A 38 kg crawler is let down into a sewer on two hooks, one each side. This part is the eye for one hook.

- Bolts flat to a vertical aluminium wall with two M4 screws on a level line, 28 mm apart. Datum: the point midway between them.
- The wall ends 7 mm above the datum; the hook must pass through above that edge.
- On the right side, while the camera lift is down, the 15 mm tube of a gas spring slants past 11 mm behind the plate. Over the eye's width it covers 18 to 45 mm above the datum.
- Hook of 10 mm round steel.
- Load 400 N straight up, since one hook may take the whole weight.
- Wet, dirty, -10 to 50 °C.
- 300 a year.

A flat plate does the whole job, so it is laser-cut from 5 mm 5052-H32, which stands wet use well, and anodised.

The eye is a slot of 26 x 12 mm, which passes the 10 mm hook with 2 mm to spare. Its centre is 52 mm above the screws, so its lower edge clears the wall's top by 39 mm.

The gas spring on the right side sets that height. An eye 24 mm above the screws would clear the wall too, but the spring leaves 11 mm behind the plate, and a 10 mm hook bent to a 20 mm mouth would run about 5 mm into it. At 52 mm the underside of the loaded hook lies 58 - 10 = 48 mm above the screws, and so passes 3 mm over the spring, as long as the lift stays down.

Over the eye 7 mm of metal remain. Taken as a plain beam of 26 mm, it sees 400 x 26 / 4 = 2600 N mm on a section modulus of 39.2 mm³ with its edges broken, or 66 MPa. The sheet yields at about 190.

The outline is 44 x 72 mm with 7 mm corners, so no pointed corner meets a hand or a rope. The laser leaves the edges of both faces sharp, so they are broken by 0.5 mm all round, the eye's too, before anodising. The screw holes are 5 mm, which lets the plate settle before the screws are tightened.

The part in CadQuery (millimetres):

```python
"""Lowering grip."""

import cadquery as cq


def pair(*points):
    return [(s * x, y) for x, y in points for s in (1, -1)]


GRIP_T = 5
GRIP_W = 44
GRIP_H = 72
GRIP_EYE = (26, 12, 52)  # length, width, height over the screws, which takes the hook over the gas spring
GRIP_EDGE = 0.5  # broken off the laser's sharp edges, before anodising
GRIP_SCREWS = pair((14, 0))

eye = cq.Workplane("XY").center(0, GRIP_EYE[2]).slot2D(*GRIP_EYE[:2]).extrude(GRIP_T)

grip = (
    cq.Workplane("XY")
    .center(0, GRIP_H / 2 - 7)
    .rect(GRIP_W, GRIP_H)
    .extrude(GRIP_T)
    .edges("|Z")
    .fillet(7)
    .cut(eye)
    .faces("|Z")
    .edges()
    .chamfer(GRIP_EDGE)  # outline and eye, on both faces
    .faces(">Z")
    .workplane(origin=(0, 0, GRIP_T))
    .pushPoints(GRIP_SCREWS)
    .hole(5)
)

result = grip
```
